Two curved doors of a part stocker turn by hand through about 98° on one upright pin. It stands on a flat shim and is held by an M10 screw from below that reaches 12.5 mm into it; measured up from that face, the inner door's bronze bush occupies 50 to 72 mm and the outer door's 84 to 106, both with 12 mm bores, and the outer door's roof ends at 118, under a washer with an M6 screw. Rollers carry the doors' weight, but a person leaning on a door can push either bush sideways with 300 N. Yearly need: 40, in a shop with coolant mist.

Everything here is round and on one axis, so I turn it from free-cutting steel bar and blacken it. The lower 50 mm are 24 mm in diameter: a broad foot on the shim, and at its top a shoulder for the inner bush. Above that the pin is 11.92 mm, which leaves 0.08 mm of play in the bushes.

The worst bending is at the shoulder, when the outer bush is pushed: 300 N × 45 mm on an 11.92 mm section gives 81 MPa, which this steel takes easily.

The pin is 118.5 mm long, 0.5 mm more than the roof's height, so the top screw clamps its washer on the pin and the doors stay free. The M10 thread is 18 mm deep at the foot. The M6 thread on top is 12 mm deep and ends far above the loaded shoulder.

CAD program (build123d, mm):

```python
"""Pivot pin."""

from build123d import *

Z = Vector(0, 0, 1)
DOWN = (Align.CENTER, Align.CENTER, Align.MAX)
CUT = Mode.SUBTRACT
PITCH = {3: 0.5, 4: 0.7, 5: 0.8, 6: 1, 8: 1.25, 10: 1.5, 12: 1.75, 24: 3}  # ISO 261 coarse


def at(x, y, z, axis=Z):
    """A place whose own z points along axis."""
    return Location(Plane((x, y, z), z_dir=axis))


VEE_Z = 1160
DOOR_T = 2
INNER_TOP = 1246
OUTER_TOP = 1280
PIVOT_D = 12
PIVOT_FOOT_D = 24
HUB_L = 30
BUSH_FLANGE = 2
PIVOT_PLAY = 0.08
SHIM_T = 2
PIVOT_Z = VEE_Z + SHIM_T
HUB_ZS = [top - DOOR_T - HUB_L for top in (INNER_TOP, OUTER_TOP)]
PIVOT_TOP = OUTER_TOP + 0.5


def holes(places, d, depth, start=0):
    """Holes along -z of each place, from start under it."""
    with Locations(*[place * Pos(0, 0, -start) for place in places]):
        Cylinder(d / 2, depth, align=DOWN, mode=CUT)


def tapped(places, d, depth, start=0):
    """Blind threads, drilled three pitches deeper."""
    holes(places, d, depth, start)
    holes(places, round(d - PITCH[d] + 0.01, 1), depth + 3 * PITCH[d], start)


def turned(profile, place=Location(), mode=Mode.ADD):
    """A profile of (radius, z), revolved about the z of place."""
    with BuildSketch(Plane(place * Rot(90, 0, 0))) as sketch:
        Polygon(*profile, align=None)
    revolve(sketch.sketch, Axis(place.position, Plane(place).z_dir), mode=mode)


PIVOT_L, PIVOT_SEAT = PIVOT_TOP - PIVOT_Z, HUB_ZS[0] - BUSH_FLANGE - PIVOT_Z
PIVOT_PROFILE = [(PIVOT_FOOT_D / 2 - 0.5, 0), (PIVOT_FOOT_D / 2, 0.5), (PIVOT_FOOT_D / 2, PIVOT_SEAT), ((PIVOT_D - PIVOT_PLAY) / 2, PIVOT_SEAT), ((PIVOT_D - PIVOT_PLAY) / 2, PIVOT_L - 0.8), (PIVOT_D / 2 - 0.8, PIVOT_L)]
PIVOT_THREADS = ((10, 18), (6, 12))  # size and depth, below and above

with BuildPart() as part:
    turned([(0, 0), *PIVOT_PROFILE, (0, PIVOT_L)])
    tapped([at(0, 0, 0, -Z)], *PIVOT_THREADS[0])
    tapped([at(0, 0, PIVOT_L)], *PIVOT_THREADS[1])

result = part.part
```
